A single flexible sheet has to hinge two legs to a moving rail, bonded between 0.5 mm card plies that stop 0.7 mm from each hinge line. With z = 0 on the upper hinge line and x = 0 midway between the legs, the rail is 84 mm long and spans z = 0.7 to 5.2, with notches 1.2 mm wide and 1 mm high in its lower edge at x = ±30; at x = ±38 hang links and then plates, all 8 mm wide, hinged at z = 0 and -6, and the plates end at z = -14.2 with a central slot, 1.2 mm wide, open below z = -8.2. Pins of 0.8 mm locate the plies at x = ±25, z = 2.95, and in pairs 4.6 mm apart at z = -3 and -11.2 on each leg; the hinges bend 6 degrees above and 22 below, 20 times a second under 0.6 N of pull, for 20 robots a year.

The hinges must flex 20 times a second without play, so rail, links and plates share one uncut sheet of 0.1 mm polyester. No hinge then depends on a glued edge.

The sheet follows the card outlines and bridges the gaps with bands 8 mm wide. Each band is bare for 1.4 mm. At 22 degrees the surface strain is 0.05 x 0.38 / 1.4 = 1.4%; life at that strain is to be tested. The pull is small: 0.6 N over 8 x 0.1 mm is 0.75 MPa.

Laser cutting gives the outline, notches, slots and all ten 0.8 mm pin holes in one setting, so the plies register with the hinge lines. The sheet is cut and bonded flat, so the lower hinges bend to both sides of flat, 14 degrees one way and 22 the other.

CAD program (CadQuery, mm):

```python
"""Left drive rail film.

Drawn bent, as it stands at one point of the drive: about 5 degrees at the upper hinges and 3 at the lower.
x runs down from the upper hinge line (the brief's -z), and y along the rail (the brief's x).
"""

import math
import cadquery as cq

X, Y, Z = cq.Vector(1, 0, 0), cq.Vector(0, 1, 0), cq.Vector(0, 0, 1)
PLY = 0.5  # black card, one ply on each side of the film
FILM = 0.1  # polyester, right through each laminate
LAMINATE = 2 * PLY + FILM
REGISTER = 0.8  # two holes in every ply, and the same in its film, for the pins that locate the plies
SLOT = 1.2  # takes a card or a laminate, with glue
GAP = 0.7  # from a hinge's axis to the card
FILM_RADIUS = 2
OUTER_Y = 23
DROP = 6
HIP_X, HIP_WIDTH = 38, 8  # each leg works in the middle plane of its post and its lengthwise hinges
PLATE_DEPTH = 8.2
HINGE_HEIGHT = 6
PLATE_REGISTER = 4.6
OUTER = (OUTER_Y, 15, GAP + LAMINATE / 2)  # planes of its lift hinges and its drop links; from each to the nearer swing hinge
RAIL_DEPTH = 4.5
RAIL_NOTCH = 1
RAIL_REGISTER = 50
CROSS_X = 30
THROW, CRANK_ANGLE = 2.5, -27


def sin(degrees):
    return math.sin(math.radians(degrees))


def cos(degrees):
    return math.cos(math.radians(degrees))


def asin(ratio):
    return math.degrees(math.asin(ratio))


def upright(degrees):
    """The direction so many degrees above +x."""
    return X * cos(degrees) + Z * sin(degrees)


def meet(a, to_a, b, to_b, normal):
    """The knee of two links that start at a and b, in the plane with that normal."""
    span = b - a
    along = (to_a**2 - to_b**2 + span.Length**2) / (2 * span.Length)
    return a + span.normalized() * along + normal.cross(span).normalized() * math.sqrt(to_a**2 - along**2)


SHIFT = upright(CRANK_ANGLE) * THROW  # of the drive frame


def hip_pose(tripod):
    """How far its hips dip toward their rails, and its drop links lean that way."""
    pivot, rail, stub = tripod
    lift_lever = abs(pivot - rail)
    swing_lever = lift_lever - 2 * stub
    swing = asin(SHIFT.x / swing_lever)
    knuckle = meet(
        cq.Vector(0, 0, 0),
        2 * stub + swing_lever * cos(swing),
        cq.Vector(0, lift_lever, DROP + SHIFT.z),
        DROP,
        X * -1,
    )
    return math.degrees(knuckle.getAngle(Y)), asin((lift_lever - knuckle.y) / DROP)


def half_arc(angle):
    return math.radians(angle) * FILM_RADIUS / 2


def beyond(x, angle):
    """Carries the flat blank to where it lies after a fold at x, toward +z."""
    return (
        cq.Location((x - half_arc(angle), 0, FILM_RADIUS))
        * cq.Location((0, 0, 0), (0, 1, 0), -angle)
        * cq.Location((-x - half_arc(angle), 0, -FILM_RADIUS))
    )


def side_on(place, x, z):
    """A point of the blank, seen along the rail."""
    point = (place * cq.Location((x, 0, z))).toTuple()[0]
    return point[0], point[2]


HINGE_TOP, HINGE_MIDDLE = PLATE_DEPTH - HINGE_HEIGHT, PLATE_DEPTH - HINGE_HEIGHT / 2

lift, lean = hip_pose(OUTER)
link = beyond(0, lean)
plate = link * beyond(DROP, lift - lean)

# Rests in both cross beams, and reaches over the hips that hang on it; their hinges lie on x = 0
rail = (
    cq.Workplane("XY")
    .box(RAIL_DEPTH, 2 * HIP_X + HIP_WIDTH, FILM)
    .translate((-GAP - RAIL_DEPTH / 2, 0, 0))
)
rail_cuts = (
    cq.Workplane("XY")
    .pushPoints([(-GAP - RAIL_NOTCH / 2, y) for y in (-CROSS_X, CROSS_X)])
    .rect(RAIL_NOTCH, SLOT)
    .pushPoints([(-GAP - RAIL_DEPTH / 2, y) for y in (-RAIL_REGISTER / 2, RAIL_REGISTER / 2)])
    .circle(REGISTER / 2)
    .extrude(FILM, both=True)
)

# Hinges, drop link and hip plate in one bent strip
upper_start, upper_end = -half_arc(lean), half_arc(lean)
lower_start, lower_end = DROP - half_arc(lift - lean), DROP + half_arc(lift - lean)
strip = (
    cq.Workplane("XZ")
    .moveTo(-GAP, -FILM / 2)
    .lineTo(upper_start, -FILM / 2)
    .tangentArcPoint(side_on(link, upper_end, -FILM / 2), relative=False)
    .lineTo(*side_on(link, lower_start, -FILM / 2))
    .tangentArcPoint(side_on(plate, lower_end, -FILM / 2), relative=False)
    .lineTo(*side_on(plate, DROP + PLATE_DEPTH, -FILM / 2))
    .lineTo(*side_on(plate, DROP + PLATE_DEPTH, FILM / 2))
    .lineTo(*side_on(plate, lower_end, FILM / 2))
    .tangentArcPoint(side_on(link, lower_start, FILM / 2), relative=False)
    .lineTo(*side_on(link, upper_end, FILM / 2))
    .tangentArcPoint((upper_start, FILM / 2), relative=False)
    .lineTo(-GAP, FILM / 2)
    .close()
    .extrude(HIP_WIDTH / 2, both=True)
)

link_cuts = (
    cq.Workplane(cq.Plane(link))
    .pushPoints([(DROP / 2, y) for y in (-PLATE_REGISTER / 2, PLATE_REGISTER / 2)])
    .circle(REGISTER / 2)
    .extrude(FILM, both=True)
)

# Each plate is slotted for a tab of the lever
plate_cuts = (
    cq.Workplane(cq.Plane(plate))
    .pushPoints([(DROP + HINGE_MIDDLE, y) for y in (-PLATE_REGISTER / 2, PLATE_REGISTER / 2)])
    .circle(REGISTER / 2)
    .pushPoints([(DROP + (HINGE_TOP + PLATE_DEPTH) / 2, 0)])
    .rect(HINGE_HEIGHT, SLOT)
    .extrude(FILM, both=True)
)
strip = strip.cut(link_cuts).cut(plate_cuts)

# Through the rail, its drop links and the hip plates under them
result = (
    rail.cut(rail_cuts)
    .union(strip.translate((0, -HIP_X, 0)))
    .union(strip.translate((0, HIP_X, 0)))
)
```
